An angle sensor, 11 mm in diameter and 2.5 mm thick, has to face a magnet on the end of a winch shaft at a distance of 0.8 mm, and this piece holds it there. The datum is the frame's flat face round the shaft: the magnet's end stands 3.8 mm above it in a turning holder of 8.8 mm diameter, a raised ring on the face, 11.4 mm outside and 1.2 mm high, is concentric with the shaft, and M2 threads lie on a 9 mm radius at 92° and 305°. The sensor weighs half a gram, grit must stay off the magnet, the piece comes off whenever the cords are renewed, and the yearly need is twelve.

Distance and centring matter here, and load hardly does. So the piece is a short tube, sintered upright in PA12 to keep its round seats true.

A recess of 11.6 mm fits over the frame's ring and centres the cup within 0.1 mm. It is deeper than the ring is high, so the cup's end rests on the frame's face and sets the distance. The sensor drops into an 11.2 mm seat at the far end and is glued on a shoulder 4.6 mm from the frame: 3.8 mm to the magnet's end plus the 0.8 mm gap. Its back is then flush with the cup's end, at 7.1 mm.

Between the two seats the bore is 9.8 mm, 0.5 mm clear of the turning holder all round. The outside is 13.6 mm, which leaves walls of 1.0 and 1.2 mm at the seats. Two ears, 2.4 mm thick with 2.4 mm holes, take the screws, so the cup comes off without disturbing the shaft.

The part in OpenSCAD (millimetres):

```openscad
// Encoder cup. It carries the encoder, and comes off with two screws. The face on the frame lies on z = 0, and the cup reaches away from the frame toward -z, to z = -7.1.

$fn = 96;
eps = 0.01;

BEARING_W = 4;
BEARING_X = 9.5;
HANGER_R = 6.8;
MAGNET_T = 2.5;
HOLDER_NECK = 0.5;
HOLDER_FLOOR = 0.8;
ENCODER_D = 11;
ENCODER_T = 2.5;
ENCODER_GAP = 0.8;

// the encoder's cup
CUP_BORE = 9.8;
CUP_PILOT = 11.4;
CUP_PILOT_L = 1.2;
CUP_PLAY = 0.2;
CUP_CHAMFER = 0.3;
CUP_EARS = [92, 305];
CUP_SCREW_R = 9;
CUP_EAR_R = 3;
CUP_EAR_T = 2.4;

function polar(r, angle) = [r * cos(angle), r * sin(angle)];

BEARING_OUT = BEARING_X + BEARING_W;
MAGNET_X = BEARING_OUT + HOLDER_NECK + HOLDER_FLOOR;
ENCODER_X = MAGNET_X + MAGNET_T + ENCODER_GAP;
CUP_L = ENCODER_X + ENCODER_T - BEARING_OUT;
CUP_SCREWS = [for (angle = CUP_EARS) polar(CUP_SCREW_R, angle)];

module cup_outline() {
    circle(HANGER_R);
    for (screw = CUP_SCREWS)
        hull() {
            circle(CUP_EAR_R);
            translate(screw) circle(CUP_EAR_R);
        }
}

// A seat sunk from z = 0 toward -z, with a chamfered mouth
module seat(r, depth) {
    translate([0, 0, -depth])
        cylinder(r = r, h = depth + eps);
    translate([0, 0, -CUP_CHAMFER])
        cylinder(r1 = r, r2 = r + CUP_CHAMFER + eps, h = CUP_CHAMFER + eps);
}

module cup() {
    difference() {
        union() {
            translate([0, 0, -CUP_EAR_T])
                linear_extrude(CUP_EAR_T) cup_outline();
            translate([0, 0, -CUP_L])
                cylinder(r = HANGER_R, h = CUP_L);
        }
        translate([0, 0, -CUP_L - eps])
            cylinder(d = CUP_BORE, h = CUP_L + 2 * eps);
        seat((CUP_PILOT + CUP_PLAY) / 2, CUP_PILOT_L + 0.3);
        translate([0, 0, -CUP_L]) rotate([180, 0, 0])
            seat((ENCODER_D + CUP_PLAY) / 2, ENCODER_T);
        for (screw = CUP_SCREWS)
            translate([screw[0], screw[1], -CUP_EAR_T - eps])
                cylinder(r = 1.2, h = CUP_EAR_T + 2 * eps);
    }
}

cup();
```
